A toy centipede's head carries a pair of pincers beside its mouth, and we need 400,000 of them a year. Take the centre of the left mounting hole, on the outside of the face, as datum. The hole is an oval 5.6 mm wide and 4 mm high through a 1.6 mm wall. Behind the wall lies an oval room 9.8 x 7.4 mm and 14 mm deep. An upright screw post, 6.4 mm thick, stands 8 mm behind the datum and 6.1 mm toward the mouth, and takes up to 2 mm of the room's width. Hole and room are split along their horizontal middle between two shells, which close on each other last. The right hole is the mirror image, 35.4 mm away. The pincer should curve toward the mouth. Children will pull it with up to 70 N and drop the toy on it, indoors, so it may be neither hard nor sharp.

A projecting pincer that gets dropped on has to give, so it is moulded in TPE. The split hole lets me trap it without glue. A 5.6 x 4 mm neck fills the hole, and behind the wall sits a 4 mm thick anchor, 9.2 x 7 mm at its widest. It tapers at the back, and so clears the screw post by about 0.5 mm. At 70 N the neck carries 70 / 17.6 mm² = 4 MPa. Whether the anchor squeezes through is for the pull test.

Outside, the fang is 9.2 mm wide at its root and covers the hole. It reaches about 13 mm forward, bends some 9 mm inward and ends in a blunt tip about 1.5 mm across. Shallow flutes run along it.

Upper and lower halves are alike. Turned over, the left fang is the right one, and a single shape serves both sides. The gate is on the hidden anchor.

CAD program (FreeCAD, mm):

```python
"""Fang. The left fang; turned over, it is the right one.

The datum, the centre of the left hole on the outside of the face, is at (68, 17.7, 10). x points forward, z up, and the mouth lies toward -y.
"""

import math
import FreeCAD as App
import Part
from FreeCAD import Vector

HEAD_SEAM = 10
FACE_X = 68
FANG_Y = 17.7
FANG = [((68.1, 22.3), (68.1, 13.1), 3.9), ((72, 22), (70.6, 13.4), 3.8), ((76, 20), (73.2, 13), 3.3), ((79, 16.6), (75.8, 11.6), 2.6), ((80.6, 12.6), (78, 9.8), 1.8), ((80.9, 9.2), (79.7, 8.4), 0.8)]
FANG_NECK, FANG_ANCHOR = (2.8, 2), [(-1.7, 4.6, 3.5), (-4.2, 4.6, 3.5), (-5.7, 3.2, 2.8)]


def oval(x, y, wide, high):
    centre = Vector(x, y, HEAD_SEAM)
    return Part.Wire([Part.Ellipse(centre + Vector(0, wide, 0), centre + Vector(0, 0, high), centre).toShape()])


def oval_rod(x0, x1, y, wide, high):
    return Part.Face(oval(x0, y, wide, high)).extrude(Vector(x1 - x0, 0, 0))


sections = []
for outer, inner, high in FANG:
    middle, out = (Vector(*outer) + Vector(*inner)) * 0.5, (Vector(*outer) - Vector(*inner)) * 0.5
    flutes = [(k * math.pi / 8 + math.pi / 2, 1 - 0.09 * (k % 2)) for k in range(16)]
    points = [middle + out * (r * math.cos(t)) + Vector(0, 0, HEAD_SEAM + high * r * math.sin(t)) for t, r in flutes]
    curve = Part.BSplineCurve()
    curve.interpolate(Points=points, PeriodicFlag=True, Parameters=[float(k) for k in range(17)])
    sections.append(Part.Wire([curve.toShape()]))
fang = Part.makeLoft(sections, True, False, False, 8)

# a neck, and a thick anchor behind the face
neck = oval_rod(FACE_X - 2, FACE_X + 1, FANG_Y, *FANG_NECK)
anchor = Part.makeLoft([oval(FACE_X + x, FANG_Y, wide, high) for x, wide, high in FANG_ANCHOR], True, True)

result = fang.multiFuse([neck, anchor])
Part.show(result)
```
